The outer arms of a scissor lift are joined by a heavy beam near their upper ends. Near their lower ends, where the rollers are, something has to hold them parallel and at the right distance. That is this part.

- Arms: 40 mm steel plates with inner faces 950 apart; the part stands between them, joined for good.
- Its axis is 112 mm from the roller axles.
- Side force at the rollers: up to 5 kN, from a 5 t load braked sideways at 1 m/s².
- When the lift folds, the inner arms' undersides come down to 36 mm above its axis.
- It carries none of the lifting force.
- One per lift, 20 a year, painted.

This is a spacer with a little bending in it, so stock tube sawn square is enough. Five kilonewtons at the rollers, 112 away, bends it with 0.56 kN m. A 60 x 8 tube of S355 has a section modulus of 15,070 mm³, and so sees 37 MPa.

The folded lift limits the diameter. The inner arms come within 36 mm of the axis, and a 30 mm radius leaves 6 for weld distortion and for the arms' movement under load.

The length is 950, which sets the distance between the arms directly: the arms are pushed against the sawn ends and fillet welded all round. The 8 mm wall gives that weld something to hold, and no holes or end plates are needed.

The part in CadQuery (millimetres):

```python
"""Tie tube."""

import cadquery as cq

OUTER_X = 475
TIE_D = 60
TIE_T = 8

outside = TIE_D
inside = TIE_D - 2 * TIE_T
length = 2 * OUTER_X

result = cq.Workplane("XY").circle(outside / 2).circle(inside / 2).extrude(length)
```
